In a robot's wrist, a small bevel gear turns the cam of the last reducer. One shaft carries both. Measure from the reducer's mounting seat, along the axis.

Neighbours:
- Cam: 5 mm bore from 9.5 to 21.5 mm, held by an M3 set screw at 13 mm.
- Ball bearings, 6 x 13 x 5 mm: one from 30 to 35 mm, one from 45 to 50 mm. Their outer rings are clamped with a spacer between them, whose bore is 10.8 mm. At assembly the spacer is lapped to the distance that the shaft keeps between the inner rings.
- Bevel gear: 5 mm bore, its back at 55 mm and its bore ending at 64.7 mm, with an M3 set screw at 58.5 mm. Its teeth mesh about 6.7 mm from the axis, at 64.3 mm.

Duty:
- 0.5 N m at peak, in both directions, up to 5,000 rpm.
- The cam pushes along the axis with about 43 N, either way. The shaft must not shift, or the gears lose their mesh.

Make 400 a year.

Axial position decides this shaft, because the gear mesh depends on it. A collar 8 mm across fills the 10 mm between the two bearings. Each inner ring bears on one of its faces, so thrust either way goes into a bearing. The collar turns inside the spacer with 1.4 mm to spare all round.

From the collar the diameters only step down, 6 mm and then 5 mm, so one bearing goes on from each end. The journals are 0.004 mm oversize for a light press. The step at 55 mm sets the gear's back, and the one at 21.5 mm stops the cam.

Each 5 mm end has a flat 0.5 mm deep under the set screw, so the screw cannot slip round or raise a burr that locks the hub. About 4.5 mm is left across the flat, where the torque makes 16 × 0.5 / (π × 0.0045³) = 28 MPa. The gear overhangs its bearing, so it bends the shaft too. Its teeth press with 0.5 / 0.0067 = 75 N, 9.3 mm beyond the step at 55 mm: 75 × 0.0093 = 0.7 N m, and 32 × 0.7 / (π × 0.0045³) = 78 MPa. Together that is √(78² + 3 × 28²) = 92 MPa. Doubled for the step's sharp corner it is 184 MPa, and plain C45 stands about 250 MPa in reversed bending.

The shaft is turned from both ends, the journals are ground to k5 (0.001 to 0.006 mm over 6 mm), and the flats are milled.

CAD program (FreeCAD, mm):

```python
"""Pinion shaft."""

import FreeCAD as App
import Part
from FreeCAD import Vector

SLIP = 0.02
JOURNAL_PRESS = 0.004
J6_RING = -47.5
MITRE_BACK = 16
FLAT = 0.5
CAM_HUB = 7

# Strain wave unit
J6_SIZE = 14
J6_LENGTH = 23.5
J6_TOP = J6_LENGTH - 2  # where cup and wave generator end
J6_HUB = J6_TOP - round(J6_SIZE / 3) - CAM_HUB  # where the wave generator's hub begins


def revolved(profile):
    """Corners (radius, height), turned about the z axis."""
    points = [Vector(r, 0, h) for r, h in profile]
    face = Part.Face(Part.makePolygon(points + points[:1]))
    return face.revolve(Vector(0, 0, 0), Vector(0, 0, 1), 360)


def stepped(start, *steps, edge=0.3):
    """Corners (radius, height) of a turned outline. steps: (diameter, end); outer corners are chamfered, but for those over a step of 0.6 mm or less."""
    corners = []
    for k, (d, end) in enumerate(steps):
        drops = [min(edge, (d - steps[j][0]) / 2 - 0.5) if 0 <= j < len(steps) else edge for j in (k - 1, k + 1)]
        first, last = [drop if drop > 0.1 else 0 for drop in drops]
        corners += [(d / 2 - first, start), (d / 2, start + first), (d / 2, end - last), (d / 2 - last, end)]
        start = end
    return list(dict.fromkeys(corners))


J6_SEAT = J6_RING - J6_LENGTH


def flatted(d, start, end):
    """A flat on the +x side of a shaft."""
    return Part.makeBox(FLAT, d, end - start, Vector(d / 2 - FLAT, -d / 2, start))


J6_BEARINGS = (30, 45)
J6_GEAR = -J6_SEAT - MITRE_BACK

outside = stepped(J6_HUB, (5 - SLIP, J6_TOP), (6 + JOURNAL_PRESS, J6_BEARINGS[0] + 5), (8, J6_BEARINGS[1]),
                  (6 + JOURNAL_PRESS, J6_GEAR), (5 - SLIP, J6_GEAR + 9), edge=0.2)
blank = revolved([(0, outside[0][1])] + outside + [(0, outside[-1][1])])

cam_flat = flatted(5, J6_HUB - 1, J6_HUB + 7)
gear_flat = flatted(5, J6_GEAR + 1, J6_GEAR + 10)

result = blank.cut(cam_flat).cut(gear_flat)
Part.show(result)
```
